Two equal plates, one each side, tie a welding torch to its bracket on a robot. Both bracket and torch lug are 40 mm wide. One plate has to locate the torch; the other only clamps. Positions in mm from the first bracket screw, x forward, z up.

- Bracket: M5 threads at (0, 0), (48, -1), (42, -30); 4 mm pins at (12, 4), (48, -16).
- Torch lug: M5 threads at (3.3, 66.2), (49.6, 53.7); 4 mm pins at (-1.4, 75.7), (58.5, 59.6).
- The torch's shell, wider than the lug, begins 17 beyond the line through the lug's screws.
- A round sensor, 58 across, lies with its axis 59 below the datum and ends at x = -5.
- Torch mass: 1.75 kg.
- 800 plates a year.

Each plate only has to span two flat-sided parts of equal width, so it stays flat: 5 mm aluminium, cut by laser. Used as a pair, 40 mm apart, the plates resist sideways swing far better than one thick plate on one side.

A laser-cut hole is good enough for the five M5 screws, at 5.5 mm, but not for locating. The four 4 mm pin holes are therefore reamed in a jig. The torch's two pins are 62 mm apart, near the ends of its lug, which keeps its angle true. Both plates get the same holes, so one part serves either side, with pins fitted only on the locating side.

The upper edge runs parallel to the torch, 15 mm beyond the lug's screws and so 2 mm short of the shell. The lower rear corner is cut off at a slant to clear the round sensor.

The part in FreeCAD (millimetres):

```python
"""Holder plate, flat on z = 0. X is forward and Y is up (the brief's z); the first bracket screw, the brief's datum, is at (181, 59)."""

import math
import FreeCAD as App
import Part
from FreeCAD import Vector

CLEAR = {3: 3.4, 4: 4.5, 5: 5.5, 6: 6.6, 8: 9, 10: 11, 12: 13.5, 16: 18}


def outline(points):
    """The face inside a polygon's corners (x, y, radius), each rounded: arcs and their tangents."""
    arcs = []
    for before, here, after in zip(points[-1:] + points[:-1], points, points[1:] + points[:1]):
        corner, radius = Vector(here[0], here[1], 0), here[2]
        u = (Vector(before[0], before[1], 0) - corner).normalize()
        v = (Vector(after[0], after[1], 0) - corner).normalize()
        half = u.getAngle(v) / 2
        run = radius / math.tan(half)
        middle = corner + (u + v).normalize() * (radius / math.sin(half) - radius)
        arcs.append((corner + u * run, middle, corner + v * run))
    edges = []
    for arc, following in zip(arcs, arcs[1:] + arcs[:1]):
        edges.append(Part.Arc(*arc).toShape())
        edges.append(Part.LineSegment(arc[2], following[0]).toShape())
    return Part.Face(Part.Wire(edges))


def drill(shape, d, places, depth):
    """Takes like through holes out of a plate on z = 0."""
    return shape.cut([Part.makeCylinder(d / 2, depth + 2, Vector(x, y, -1)) for x, y in places])


def plate(points, thickness, holes=()):
    """A flat piece on z = 0; holes: (diameter, places)."""
    part = outline(points).extrude(Vector(0, 0, thickness))
    for d, places in holes:
        part = drill(part, d, places, thickness)
    return part


TOOL_PIN = (4, 10)
HOLDER_T = 5
BRACKET_SIDE_SCREWS = [(181, 59), (229, 58), (223, 29)]
BRACKET_SIDE_DOWELS = [(193, 63), (229, 43)]
TORCH_TILT = 15
TORCH = App.Placement(Vector(177, 183, 0), App.Rotation(Vector(0, 0, 1), -TORCH_TILT))
TORCH_LUG_SCREWS, TORCH_LUG_DOWELS = [(-54, 22), (-54, 70)], [(-46, 15), (-46, 77)]


def on_torch(x, z):
    """A point of the torch's frame, x along the torch and z across it, on the plate."""
    point = TORCH.multVec(Vector(z, x, 0))
    return point.x, point.y


HOLDER_SCREWS = BRACKET_SIDE_SCREWS + [on_torch(*p) for p in TORCH_LUG_SCREWS]
HOLDER_DOWEL_HOLES = BRACKET_SIDE_DOWELS + [on_torch(*p) for p in TORCH_LUG_DOWELS]


def holder_plate_blank():
    return plate([(*on_torch(-39, 2), 4), (163, 120, 20), (163, 50, 10), (206, 15, 6), (238, 15, 4), (*on_torch(-39, 92), 4)], HOLDER_T, [(CLEAR[5], HOLDER_SCREWS)])


result = drill(holder_plate_blank(), TOOL_PIN[0], HOLDER_DOWEL_HOLES, HOLDER_T)
Part.show(result)
```
